- What it closes: the service opening over eight large screws in the floor of a robot's turning column.
- Seat: a flat ledge round a 74 mm opening, in a round recess 97 across. The ledge is 3 mm below the floor's crest, which is the datum; from there the floor falls by 2° to front and rear.
- Threads: two M4, opposite each other on an 84 circle.
- A flat gasket lies on the ledge, 0.8 thick when squeezed.
- The screw heads below end 12.4 under the floor. Above, nothing moves within 25 mm.
- No working load; it must survive a dropped spanner and keep out a wire 1 mm thick, as IP40 asks.
- Opened only for major service.
- Quantity: 2,000 a year.

This is a flat cover with no working load, so a laser-cut disc is enough and needs no tooling. I choose 5052 sheet, painted: it doesn't rust where the paint is chipped.

The disc is 96 mm across, which leaves 0.5 all round in the recess. At 2 mm thick on the 0.8 gasket it ends 0.2 below the floor's crest. At its front and rear edges, where the floor has fallen by 1.7, it stands about 1.5 proud.

Two 4.5 mm holes match the threads. They keep 2.75 mm of sheet toward the opening and 3.75 toward the rim. With only two screws, the gasket is pressed least halfway between them. That should do against a 1 mm wire, but is the place to look at in the enclosure test.

The part in build123d (millimetres):

```python
"""Swing lid. Its underside, which lies on the gasket, is at z = 0, 2.2 below the floor's crest."""

import math
from build123d import *

CLEAR = {2.5: 2.9, 3: 3.4, 4: 4.5, 5: 5.5, 6: 6.6, 8: 9, 12: 13.5}
Z = Vector(0, 0, 1)


def around(d, angles):
    """Points on a circle: so many at even steps, or at the given angles."""
    angles = [360 * k / angles for k in range(angles)] if isinstance(angles, int) else angles
    return [(d / 2 * math.cos(math.radians(a)), d / 2 * math.sin(math.radians(a))) for a in angles]


LID = (96, 2)
LID_SCREWS = around(84, 2)


def spun(profile, at=(0, 0, 0), way=Z):
    """A profile of (radius, height) turned about an axis."""
    return Solid.revolve(Face(Wire.make_polygon([(r, 0, h) for r, h in profile])), 360, Axis.Z).moved(Plane(Vector(at), z_dir=way).location)


def machine(cuts):
    """Takes the features out of the part that is being built."""
    for group in ([cut] for cut in cuts if cut.kind == "bore"), [[cut for cut in cuts if cut.kind != "bore"]]:
        for some in group:
            if some:
                add([spun(cut.profile(), at, cut.way) for cut in some for at in cut.at], mode=Mode.SUBTRACT)


def disc(d, holes, hole_d):
    with BuildSketch() as sketch:
        Circle(d / 2)
        with Locations(holes):
            Circle(hole_d / 2, mode=Mode.SUBTRACT)
    return sketch.sketch


sketch = disc(LID[0], LID_SCREWS, CLEAR[4])
thick = LID[1]
cuts = ()

with BuildPart() as plate:
    extrude(sketch, thick, dir=(0, 0, 1))
    machine(cuts)

result = plate.part
```
